Background: a square drinker for hens stands outdoors and is refilled daily. It needs a cover that sheds rain and droppings, stays on in wind and lifts off with one hand at 50 N or less. Heights are from the top of the bucket's rim, widths from its centre.

- Rim: 294.4 mm square, corner radius 46.7 mm, outer skirt 20 mm deep, flat on top from ±136.2 to ±143.8 mm. Hung full, it bows up to 2 mm outward at front and back.
- Lips at front and back reach ±147.7 mm, undersides 16 mm down, over gaps 110 mm wide. The cover may catch there.
- A 4 mm wire handle leaves the rim at left and right, 14.5 mm down. Its legs pass at ±153 mm. Its crossbar sweeps over the cover about that axis, at a radius of 194 mm in the middle, 154 mm at 100 mm off centre and 144 mm at 134 mm.
- Air must enter as water leaves.
- Top no higher than 140 mm.
- Full sun; 50,000 a year.

The cover is one 2 mm shell of UV-stabilised PP, injection moulded with a straight pull. Everything therefore opens downward, including the hollow grip.

The roof slopes at 45 degrees to a flat top that carries a grip of 65 × 23 × 20 mm. The whole stands about 100 mm over the rim. The skirt is 300 mm square outside, which leaves 3 mm to the handle's legs and 0.8 mm of play to the rim. Notches 12 mm wide and 12 mm high pass the wire and still end above it.

Eight pads hold the ledge 0.5 mm off the rim, so air gets in all round.

Against wind, a 90 mm bead inside the front and the back of the skirt catches 0.7 mm under each lip. A pull at the grip bends the ledge and draws the skirt inward, so the bead's ramp is steep, 65 degrees from level, to slide out instead of hooking. The low beads strip off the mould's core.

The model, in FreeCAD:

```python
"""Lid. A shell of even wall, notched for the bail, with a catch inside the front and the back of its skirt.

The model's z = 0 is the skirt's lower edge, 21.5 mm below the rim's top. RIM_Z, LIP_Z and LID_Z count from the ground under the bucket.
"""

import FreeCAD as App
import Part
from FreeCAD import Vector
from math import cos, radians, tan

DRAFT = 1
FLAT = 201  # straight length of each side; the corner radii grow with the width
RIM_Z = 286.5
TOP_HALF = 137.5
WALL = 2.2
RIM_DEPTH = 20
CUTOUT_H = 4
LID_HALF, LID_SKIRT, LEDGE_R = 150, 24, 3
STEP_HALF, STEP_R = 133, 1.5
ROOF_H, ROOF_TOP_HALF, ROOF_SLOPE, HIP_R, ROOF_R = 78, 62, 45, 18, 4
GRIP_L, GRIP_W, GRIP_H, GRIP_CORNER, GRIP_R, GRIP_ROOT_R = 65, 23, 20, 7.5, 2.5, 1.5
NOTCH_W, NOTCH_H, NOTCH_FLARE, NOTCH_R = 12, 12, 12, 3.5
LID_WALL, LID_PLAY = 2, 0.8  # the skirt gives with the rim, which a full, hung bucket bows 2 out of square
CATCH_L, CATCH_OUT, CATCH_LAND = 90, 1, 0.8  # two beads, stripped off the core, snap 0.7 under the rim's lips
CATCH_SLOPE = 65  # from level: steep enough to let go although a pull at the grip hooks the skirt inward
VENT_GAP, VENT_PAD_D, VENT_PAD_PITCH = 0.5, 5, 150  # pads hold the ledge off the rim and let air in
LID_Z = RIM_Z + VENT_GAP + LID_WALL - LID_SKIRT
RIM_HALF, LIP_Z = LID_HALF - LID_WALL - LID_PLAY, RIM_Z - RIM_DEPTH + CUTOUT_H


def polygon(points):
    """A closed wire through the points."""
    return Part.makePolygon(points + points[:1])


def square(half, z):
    """A sharp-cornered square at height z."""
    return polygon([Vector(half, half, z), Vector(-half, half, z), Vector(-half, -half, z), Vector(half, -half, z)])


def rounded_rectangle(length, width, corner_r, z):
    """The outline of a rounded rectangle at height z."""
    x, y = length / 2 - corner_r, width / 2 - corner_r
    arcs = [
        Part.makeCircle(corner_r, Vector(cx, cy, z), Vector(0, 0, 1), 90 * i, 90 * i + 90)
        for i, (cx, cy) in enumerate([(x, y), (-x, y), (-x, -y), (x, -y)])
    ]
    edges = []
    for i, arc in enumerate(arcs):
        edges += [Part.makeLine(arcs[i - 1].Vertexes[-1].Point, arc.Vertexes[0].Point), arc]
    return Part.Wire(edges)


def tapered(length, width, corner_r, z, to, taper=DRAFT, end_r=0):
    """A rounded rectangle at height z that narrows toward height `to`, where its edge may be rounded."""
    inward = (to - z) * tan(radians(taper))
    outline = rounded_rectangle(length, width, corner_r, z)
    end = rounded_rectangle(length - 2 * inward, width - 2 * inward, corner_r - inward, to)
    block = Part.makeLoft([outline, end], True, True)
    if end_r:
        block = block.makeFillet(end_r, [e for e in block.Edges if e.BoundBox.ZMin > to - 0.1])
    return block


def lid_solid(inset):
    """The lid filled in, from the lower edge of its skirt; inset by its wall, the room under it."""
    ledge_z, top_z = LID_SKIRT - inset, LID_SKIRT + ROOF_H - inset
    base = ROOF_TOP_HALF + (ROOF_H + inset) / tan(radians(ROOF_SLOPE)) - inset / cos(radians(90 - ROOF_SLOPE))
    step_half, lid_half = STEP_HALF - inset, LID_HALF - inset

    step = tapered(2 * step_half, 2 * step_half, step_half - FLAT / 2, ledge_z, top_z, 2 * DRAFT)
    roof_top = base - ROOF_H / tan(radians(ROOF_SLOPE))
    roof = Part.makeLoft([square(base, ledge_z), square(roof_top, top_z)], True, True)
    hips = [e for e in roof.Edges if e.BoundBox.ZLength > 1]
    roof = roof.makeFillet(HIP_R - inset, hips).common(step)
    # the eaves and the edge of the flat top, without the long edges up the hips
    rims = [e for e in roof.Edges if e.BoundBox.ZMin > ledge_z + 1 and e.BoundBox.ZLength < ROOF_H / 4]
    roof = roof.makeFillet(ROOF_R - inset, rims)
    skirt_block = tapered(2 * lid_half, 2 * lid_half, lid_half - FLAT / 2, 0, ledge_z, end_r=LEDGE_R - inset)
    grip = tapered(
        GRIP_L - 2 * inset,
        GRIP_W - 2 * inset,
        GRIP_CORNER - inset,
        top_z,
        top_z + GRIP_H,
        end_r=GRIP_R - inset,
    )
    lid = roof.fuse(skirt_block).fuse(grip)
    for z, half, radius in ((ledge_z, STEP_HALF + 1, STEP_R), (top_z, GRIP_L / 2 + 1, GRIP_ROOT_R)):
        root = App.BoundBox(-half, -half, z - 0.1, half, half, z + 0.1)
        lid = lid.makeFillet(radius + inset, [e for e in lid.Edges if root.isInside(e.BoundBox)])
    return lid


skirt, root_z = LID_HALF - LID_WALL, LIP_Z - LID_Z
tip, tip_z = skirt - CATCH_OUT, root_z - CATCH_OUT * tan(radians(CATCH_SLOPE))

notch_top = NOTCH_W / 2 - NOTCH_H * tan(radians(NOTCH_FLARE))
notch_outline = polygon(
    [
        Vector(-LID_HALF, -NOTCH_W / 2, 0),
        Vector(-LID_HALF, NOTCH_W / 2, 0),
        Vector(-LID_HALF, notch_top, NOTCH_H),
        Vector(-LID_HALF, -notch_top, NOTCH_H),
    ]
)
notch = Part.Face(notch_outline).extrude(Vector(2 * LID_HALF, 0, 0))
notch = notch.makeFillet(
    NOTCH_R,
    [e for e in notch.Edges if e.BoundBox.ZMin > NOTCH_H - 0.1 and e.BoundBox.XLength > LID_HALF],
)

pad_span = 2 * ((RIM_HALF + TOP_HALF) / 2 - WALL)
pads = [
    Part.makeCylinder(VENT_PAD_D / 2, VENT_GAP, Vector(sx * dx / 2, sy * dy / 2, LID_SKIRT - LID_WALL - VENT_GAP))
    for dx, dy in ((pad_span, VENT_PAD_PITCH), (VENT_PAD_PITCH, pad_span))
    for sx in (-1, 1)
    for sy in (-1, 1)
]

catch_outline = polygon(
    [
        Vector(-CATCH_L / 2, y, z)
        for y, z in ((skirt, CATCH_LAND), (skirt, root_z), (tip, tip_z), (tip, tip_z - CATCH_LAND))
    ]
)
catch = Part.Face(catch_outline).extrude(Vector(CATCH_L, 0, 0))

result = (
    lid_solid(0)
    .cut(lid_solid(LID_WALL))
    .cut(notch)
    .multiFuse(pads + [catch, catch.mirror(Vector(0, 0, 0), Vector(0, 1, 0))])
)
Part.show(result)
```
